Central earth contact of a Type 2 car charging connector. It receives the car's 6 mm pin. z runs toward the car from the front face of the handle, mm.

- Must touch before the phase contacts, whose mouths are at z 27
- Insulating nose: bore 8.7 across at its closed end, z 29.4, and wider toward the back; shoulder at z -4 with a recess 10.7 across
- Held from behind by a retainer at z -7.5 over a 2 mm silicone sheet, whose hole is 5.8
- Retainer hole 4.7 across, ending at z -14
- One 2.5 mm² core and one 0.5 mm² lead are crimped in together from behind
- Carries fault current only; plugged in daily
- The whole connector must go in with under 100 N
- 20,000 a year

A contact that is round all over, with bores from both ends, is a turned part. Free-cutting brass C360 suits it, and silver keeps the contact resistance low. This brass isn't very ductile, so the crimp has to be tested.

The mouth lies at z 29, which is 2 mm ahead of the phases and 0.4 mm short of the bore's end. Two crossed slits, 0.8 mm wide and 19 mm deep, make four fingers. They grip at 5.7 mm, so the 6 mm pin spreads each by 0.15 mm. Behind the short contact land the bore opens to 6.3 mm, and only the land rubs. I estimate 4 N a finger. At 8 mm outside, the spread fingers still clear the nose's bore by 0.2 mm.

A 10.5 mm collar from z -4 to -6 takes the pull on the nose's shoulder. The 6 mm shank behind it fills the sheet's 5.8 mm hole, and its end takes the push on the retainer. The barrel is 4.4 mm across, bored 2.8 mm wide and 6 mm deep for both conductors.

Sheet and retainer have to be slid back along both wires before the crimp, and the core is 3.7 mm over its insulation and the lead about 1.6 mm. Side by side they need 5.3 mm, 0.6 mm more than the retainer's hole, and at 4.7 mm the contact can't be wired. So I'm asking the retainer's designer to open that hole to 5.5 mm; the shank keeps a ledge 0.25 mm wide all round, enough for the push on one contact.

The part in build123d (millimetres):

```python
"""Earth socket."""

from build123d import *

COLLAR_Z = -4
SEAL_Z = -6
RETAINER_Z = -7.5
BARREL_Z = -14
CUP_L = 6
POWER_SOCKET = dict(mouth=27, grip=5.7, relief=6.3, depth=21, drilled=21.5, slit=19, kerf=0.8, finger=8, body=8.6, collar=10.5, shank=6, barrel=4.4, core=2.4)
EARTH_SOCKET = POWER_SOCKET | dict(mouth=29, core=2.8)  # its barrel also takes the 0.5 mm2 lead


def turned(profile, *rounds):
    """A body about z from (r, z) corners; rounds are (corner number, radius)."""
    with BuildPart() as body:
        with BuildSketch(Plane.XZ) as section:
            Polygon(*profile, align=None)
            for corner, radius in rounds:
                fillet(section.vertices().sort_by_distance((*profile[corner], 0))[0], radius)
        revolve(axis=Axis.Z)
    return body.part


def socket_profile(s):
    """Outside of a socket from mouth to barrel, as (diameter, z)."""
    root = s["mouth"] - s["slit"] - 1
    return [(s["finger"], s["mouth"]), (s["finger"], root), (s["body"], root - 1), (s["body"], COLLAR_Z), (s["collar"], COLLAR_Z), (s["collar"], SEAL_Z),
            (s["shank"], SEAL_Z), (s["shank"], RETAINER_Z), (s["barrel"], RETAINER_Z), (s["barrel"], BARREL_Z)]


def socket_bore(s):
    """Lead-in, contact land and relief, as (diameter, z)."""
    return [(d, s["mouth"] - z) for d, z in ((s["relief"] + 0.3, 0), (s["grip"], 0.8), (s["grip"], 3), (s["relief"], 4), (s["relief"], s["depth"]), (s["grip"], s["depth"]))]


s = EARTH_SOCKET

end = s["mouth"] - s["drilled"]
hollows = [(s["core"], BARREL_Z), (s["core"], BARREL_Z + CUP_L), (0, BARREL_Z + CUP_L + 0.3 * s["core"]), (0, end - 0.3 * s["grip"]), (s["grip"], end)]
with BuildPart() as contact:
    add(turned([(d / 2, z) for d, z in socket_profile(s) + hollows + socket_bore(s)[::-1]]))
    with Locations([Pos(0, 0, s["mouth"]) * Rot(0, 0, angle) for angle in (0, 90)]):
        Box(s["collar"], s["kerf"], 2 * s["slit"], mode=Mode.SUBTRACT)

result = contact.part
```
